In a robot's forearm, this shaft carries torque from a belt pulley at the rear to a reducer at the front. A second shaft, Ø30, turns inside it at its own speed.

Positions in mm from the rear end of the pulley's keyway:
- 0 to 18: pulley, bore 45, keyway 8 wide and 2.3 deep.
- 28 to 44: ball bearing 45 × 75 × 16, to be held on the shaft in both directions.
- 762 to 825: reducer's hollow input, bore 45, same keyway. The shaft must end inside it.
- Torque 36 N m at peak, about 3,000 rpm.
- Pulley and bearing are pushed on from the rear.
- 400 a year.

Hollow shafting Ø45 is sold hardened and ground to h6, which already fits pulley and reducer. It only needs cutting to 810 mm, keyseats and grooves. The 5 mm wall leaves a bore of 35, so the inner shaft runs with 2.5 mm clear all round.

Torque is no problem: 36 N m gives about 3 MPa in the plain tube. Whirling is not either. Over 750 mm between supports the first critical speed is near 12,000 rpm.

The wall does limit the keys. The usual key for Ø45 sinks 5.5 mm and would break through. I use low keys, 8 × 5 × 18, sunk 3, which leave 2 mm of steel. One sits at each end.

Two circlip grooves, Ø42.5, hold the bearing from both sides. Ground lead-ins 2 mm long let the bearing start straight. On h6 its ring comes out anywhere from 0.012 mm tight to 0.016 mm loose, and under the belt's pull a loose ring would creep round the shaft. The circlips don't stop that, so the ring is fitted with retaining compound.

The model, in build123d:

```python
"""A4 tube."""

import math
from collections import namedtuple
from functools import cache
from build123d import *

FORE = 1100
KEY_FIT = 0.03


def top(z, x=0, y=0):
    return Plane((x, y, z), (1, 0, 0), (0, 0, 1))


def under(z, x=0, y=0):
    return Plane((x, y, z), (1, 0, 0), (0, 0, -1))


def right(y, x=0, z=0):
    return Plane((x, y, z), (1, 0, 0), (0, -1, 0))


def left(y, x=0, z=0):
    return Plane((x, y, z), (1, 0, 0), (0, 1, 0))


def front(x, y=0, z=0):
    return Plane((x, y, z), (0, 1, 0), (1, 0, 0))


def rear(x, y=0, z=0):
    return Plane((x, y, z), (0, 1, 0), (-1, 0, 0))


def polar(r, angle, centre=(0, 0)):
    return centre[0] + r * math.cos(math.radians(angle)), centre[1] + r * math.sin(math.radians(angle))


def grid(xs, ys):
    return tuple((x, y) for x in xs for y in ys)


def radial(at, r, angle, z=0):
    """Faces outward from the axis of a plane."""
    return Plane(at.from_local_coords((*polar(r, angle), z)), at.z_dir, at.from_local_coords(polar(1, angle)) - at.origin)


PITCH = {3: 0.5, 4: 0.7, 5: 0.8, 6: 1, 8: 1.25, 10: 1.5, 12: 1.75, 16: 2, 20: 2.5, 24: 3}
CLEAR = {3: 3.4, 4: 4.5, 5: 5.5, 6: 6.6, 8: 9, 10: 11, 12: 13.5, 16: 17.5, 20: 22, 24: 25}
CLINCH = {4: (5.4, 7.9, 2), 6: (8.7, 11, 4)}  # shank, body, height
CENTRE = ((0, 0),)
CUT = Mode.SUBTRACT
Holes = namedtuple("Holes", "at spots d depth tap thread head sink ream fine nut", defaults=(0, 0, None, 0, 0, 0, 0))
LEAD_SLOPE, POINT_SLOPE = math.tan(math.radians(60)), math.tan(math.radians(59))  # of a lead-in for a seal, and of a drill's point


def tapped(at, spots, m, thread):
    return Holes(at, spots, round(m - PITCH[m] + 0.01, 1), thread + 3 * PITCH[m], m, thread)


def clinched(at, spots, m, wall):
    return Holes(at, spots, CLINCH[m][0], wall, nut=m)


def clearance(at, spots, m, depth, head=None):
    return Holes(at, spots, CLEAR[m], depth, head=head)


def notch(at):
    """The cone that a mastering pin drops into."""
    return Holes(at, CENTRE, 6, 0.5)


def outline(points):
    """A polygon through (x, y) or (x, y, corner radius); a negative radius is a chamfer."""
    turn = sum(a[0] * b[1] - a[1] * b[0] for a, b in zip(points, [*points[1:], points[0]]))
    with BuildSketch() as sketch:
        Polygon(*[p[:2] for p in (points if turn > 0 else points[::-1])], align=None)
        for p in points:
            if p[2:] and p[2]:
                (fillet if p[2] > 0 else chamfer)(sketch.vertices().sort_by_distance((*p[:2], 0))[0], abs(p[2]))
    return sketch.sketch


def box(x0, x1, y0, y1, r=0):
    return [(x0, y0, r), (x1, y0, r), (x1, y1, r), (x0, y1, r)]


def slab(shape, at, height, taper=0, mode=Mode.ADD):
    extrude(at * (outline(shape) if isinstance(shape, list) else shape), height, taper=taper, mode=mode)


def turned(profile, at=Plane.XY, mode=Mode.ADD):
    """Revolves (radius, height) points about the plane's normal."""
    revolve(Plane(at.origin, at.x_dir, -at.y_dir) * outline(profile), Axis(at.origin, at.z_dir), mode=mode)


def disc(d, z0, z1, at=Plane.XY, bore=0, mode=Mode.ADD):
    turned(box(bore / 2, d / 2, z0, z1), at, mode)


def drill(*groups):
    """Threads are drawn at their major diameter; blind holes end in the drill's point."""
    tools = []
    for h in groups:
        r, mouth = (h.ream or h.d) / 2, (h.tap or h.d) / 2
        profile = [(h.head[0] / 2, 0), (h.head[0] / 2, -h.head[1]), (mouth, -h.head[1])] if h.head else [(h.sink / 2, 0), (mouth, mouth - h.sink / 2)] if h.sink else [(mouth, 0)]
        profile += [(radius, -(h.thread or h.depth)) for radius in (mouth, r) if r < mouth]
        with BuildPart() as tool:
            turned([(0, 0), *profile, (r, -h.depth), (0, -h.depth - r / POINT_SLOPE)])
        tools += [h.at * Pos(*spot) * tool.part for spot in h.spots]
    add(tools, mode=CUT)


Reducer = namedtuple("Reducer", "flange thick body back ahead out carrier case_ring out_ring sleeve through kg")
A4_GEAR = Reducer(230, 15, 198, 8, 72, 85, 176, (107, 12, 8), (72, 12, 10), 70, True, 16)
POST_H = 314
CRUSH_BLOCK = 55  # soft aluminium, 40 x 25: it gives at 110 kN, and takes the 2.7 kJ of A2 at full speed in 25
ARM_REAR = -300
ARM_NOSE = 480
A4_BEARING_X = -162
SEAM = -440  # from the wrist centre
A4_OUT_X = SEAM + 5
A4_FLANGE_Z = FORE + A4_OUT_X - A4_GEAR.out - ARM_NOSE
A5_CROSS_X, A6_CROSS_X = -344, -268
A6_BEARING_X = -242
Key = namedtuple("Key", "width height length sunk")  # DIN 6885
KEY_6 = Key(6, 6, 18, 3.5)
KEY_8 = Key(8, 5, 18, 3)


def key_body(key, d, z, mode=Mode.ADD):
    with BuildSketch() as sketch:
        SlotCenterToCenter(key.length - key.width, key.width - KEY_FIT * (mode == CUT))
    slab(sketch.sketch, radial(Plane.XY, d / 2 - key.sunk, 0, z), key.height, mode=mode)


SOCKET_X = ARM_REAR - 12  # where the hubs on the wrist motors begin
A5_BELT_X, A4_BELT_X = -230, -200
MITRE_TOE = 25
ROD = 465
Bar = namedtuple("Bar", "section length holes seats lead", defaults=((), (), None))  # lead: the depth and length of the chamfer at each end
A4_TUBE_X, A5_TUBE_X, A6_ROD_X = A4_BELT_X + 10, A5_BELT_X + 8, SOCKET_X + 54  # rear ends
A4_TUBE = ARM_NOSE + A4_FLANGE_Z + 40 - A4_TUBE_X
A5_TUBE = FORE + A5_CROSS_X - MITRE_TOE - 8 - A5_TUBE_X
A6_ROD, A6_GEAR_SEAT = FORE + A6_BEARING_X + 9 - A6_ROD_X, FORE + A6_CROSS_X - MITRE_TOE - 13 - A6_ROD_X
SHAFT_LEAD = (0.45, 2)
ROD_SEAL = (26, 4.5)  # in the front end of the A5 tube
A4_TUBE_GROOVES = [(42.5, z, z + 1.85) for z in (A4_BEARING_X - A4_TUBE_X - 1.85, A4_BEARING_X - A4_TUBE_X + 16)]
STOP_SPAN = 470
STOP_ROD = 30
STOP_RODS = (156, 206)
SLIDER, SLIDER_T, SLIDER_Z, SLIDER_H = 60, 45, 197, 130
CRUSH_TUBE = 40
CRUSH_WALL = 2.5
CRUSH_LENGTH = 98
SECTION = 1040
GAUGE = 294
BEAM_H = 180
PAD_STOCK = 25
PAD_T = 22
PAD_BOLTS = range(-480, 481, 80)
TREAD_TAPS = grid((-29, 29), (-400, 400))
TIE_X, TROUGH_X, CHAIN_X, EARTH_X = -GAUGE - 62, 635, 580, 435
CHAIN_BOLTS = grid((-35, 35), (0,))
TROUGH_BOLTS = (*grid((95, 140), (0,)), *((CHAIN_X - TROUGH_X + x, y) for x, y in CHAIN_BOLTS))
WEAR_BOLTS = (-432, -144, 144, 432)
GUIDE_BOLTS = (-432, -288, -144, 144, 288, 432)
DECK_LEFT = -1060
BEARER_X = DECK_LEFT + 15
BEARER_BOLTS, BEARER_TAPS, STUB_BOLTS, STUB_TAPS = (-520, 0, 410), (-1010, -760, 500, 660), (-535, -480), (-1010, -700)
FRONT_BOLTS, SIDE_BOLTS, ANGLE_BOLT = (-370, 0, 370), (-280, 0, 280), 150
BOX_W, BOX_D, BOX_H, BOX_WALL, BOX_ENTRY = 200, 160, 120, 4, 52
POWER_SOCKETS = (-48, 0, 48)


def along(face, places, origin=0):
    """Holes in a sawn piece's face at y = face, at places along its length."""
    return Plane((0, face, 0), (-1, 0, 0), (0, 1, 0)), tuple((0, z - origin) for z in places)


def bearer(length, bolts, taps):
    return Bar({"type": "rect", "w": 50, "h": 25}, length, (Holes(*along(12.5, bolts, BEARER_X), CLEAR[8], 25, sink=18.3), tapped(*along(12.5, taps, BEARER_X), 6, 10)))


def hood_angle(bolts):
    half = bolts[-1] + 20
    return Bar({"type": "angle", "w": 30, "h": 30, "wall": 4}, 2 * half, (clearance(along(4, ())[0], ((-18, half - ANGLE_BOLT), (-18, half + ANGLE_BOLT)), 6, 4), clinched(rear(0, 18, half), tuple((0, z) for z in bolts), 6, 4)))


BARS = {
    # the three drive shafts are cut from shafting that is sold ground to h6
    "A4 tube": Bar({"type": "tube", "d": 45, "wall": 5}, A4_TUBE, (), ((KEY_8, 45, 11), (KEY_8, 45, A4_TUBE - 15)), SHAFT_LEAD),
    "A5 tube": Bar({"type": "tube", "d": 30, "wall": 4}, A5_TUBE, (Holes(top(A5_TUBE), CENTRE, ROD_SEAL[0] - 0.5, ROD_SEAL[1]),), ((KEY_8, 30, 11), (KEY_8, 30, A5_TUBE - 17)), SHAFT_LEAD),
    "A6 rod": Bar({"type": "round", "d": 20}, A6_ROD, (), ((KEY_6, 20, 13), (KEY_6, 20, A6_GEAR_SEAT)), SHAFT_LEAD),
    "Piston rod": Bar({"type": "round", "d": 40}, ROD, (tapped(under(0), CENTRE, 20, 34), tapped(top(ROD), CENTRE, 20, 34)), lead=(1.5, 1.5 * LEAD_SLOPE)),
    "Crush tube": Bar({"type": "tube", "d": CRUSH_TUBE, "wall": CRUSH_WALL}, CRUSH_LENGTH),
    "Crush block": Bar({"type": "rect", "w": 40, "h": 25}, CRUSH_BLOCK, (Holes(*along(12.5, (CRUSH_BLOCK / 2,)), CLEAR[6], 25, sink=13.8),)),
    "Gauge post": Bar({"type": "round", "d": 20}, POST_H, (notch(top(POST_H)),)),
    "Jack block": Bar({"type": "rect", "w": 20, "h": 20}, 60, (clearance(*along(10, (10, 50)), 8, 20), tapped(front(10, -1, 30), CENTRE, 8, 21))),
    "Stop rod": Bar({"type": "round", "d": STOP_ROD}, STOP_SPAN, (tapped(under(0), CENTRE, 12, 24), tapped(top(STOP_SPAN), CENTRE, 12, 24))),
    "Stop slider": Bar({"type": "rect", "w": SLIDER_T, "h": SLIDER_H}, SLIDER, (Holes(top(SLIDER), tuple((0, z - SLIDER_Z) for z in STOP_RODS), STOP_ROD + 0.5, SLIDER),)),
    "Beam": Bar({"type": "box", "w": 100, "h": BEAM_H, "wall": 8, "r": 12}, SECTION),
    "Rail pad": Bar({"type": "rect", "w": 70, "h": PAD_STOCK}, SECTION, (tapped(*along(PAD_T - PAD_STOCK / 2, PAD_BOLTS, -SECTION / 2), 8, 15),
                                                                         tapped(left(PAD_T - PAD_STOCK / 2, 0, SECTION / 2), TREAD_TAPS, 6, 10))),
    "Tie": Bar({"type": "rect", "w": 100, "h": 20}, 1160, (tapped(*along(10, (EARTH_X, *(TROUGH_X + x for x, _ in TROUGH_BOLTS)), TIE_X), 6, 22),)),
    "Foot block": Bar({"type": "rect", "w": 60, "h": 60}, 50, (Holes(top(50), CENTRE, 22.5, 58, 24, 53, fine=1.5),)),
    "Chain guide": Bar({"type": "angle", "w": 30, "h": 60, "wall": 4}, SECTION - 2, (clearance(left(4, 18, SECTION / 2 - 1), grid((0,), GUIDE_BOLTS), 6, 4),)),
    "Wear strip": Bar({"type": "rect", "w": 10, "h": 30}, SECTION - 2, (tapped(front(5, 0, SECTION / 2 - 1), grid((0,), WEAR_BOLTS), 6, 11),)),
    "Box": Bar({"type": "box", "w": BOX_W, "h": BOX_D, "wall": BOX_WALL, "r": 8}, BOX_H,
               (Holes(right(-BOX_D / 2, 0, 63), CENTRE, BOX_ENTRY, BOX_WALL), tapped(right(-BOX_D / 2, -70, 30), CENTRE, 6, BOX_WALL + 1),
                tapped(left(BOX_D / 2, 0, 45), grid(POWER_SOCKETS, (0,)), 6, BOX_WALL + 1))),
    "Bearer": bearer(1720, BEARER_BOLTS, BEARER_TAPS),
    "Stub bearer": bearer(590, STUB_BOLTS, STUB_TAPS),
    "Front angle": hood_angle(FRONT_BOLTS),
    "Side angle": hood_angle(SIDE_BOLTS),
}


def sawn_piece(spec):
    size = spec.section
    with BuildPart() as part:
        with BuildSketch():
            if "d" in size:
                Circle(size["d"] / 2)
                if "wall" in size:
                    Circle(size["d"] / 2 - size["wall"], mode=CUT)
            elif size["type"] == "angle":
                Rectangle(size["w"], size["h"], align=Align.MIN)
                with Locations((size["wall"], size["wall"])):
                    Rectangle(size["w"], size["h"], align=Align.MIN, mode=CUT)
            elif size["type"] == "box":
                RectangleRounded(size["w"], size["h"], size["r"])
                offset(amount=-size["wall"], mode=CUT)
            else:
                Rectangle(size["w"], size["h"])
        extrude(amount=spec.length)
        for end in (under(0), top(spec.length)) if spec.lead else ():
            turned([(size["d"] / 2 - spec.lead[0], 0), (size["d"] / 2 + spec.lead[0], -2 * spec.lead[1]), (size["d"] / 2 + spec.lead[0], 0)], end, CUT)
        for seat in spec.seats:
            key_body(*seat, CUT)
        if spec.holes:
            drill(*spec.holes)
    return part.part


@cache
def make_a4_tube():
    with BuildPart() as part:
        add(sawn_piece(BARS["A4 tube"]))
        for d, z0, z1 in A4_TUBE_GROOVES:
            disc(47, z0, z1, bore=d, mode=CUT)
    return part.part


result = make_a4_tube()
```
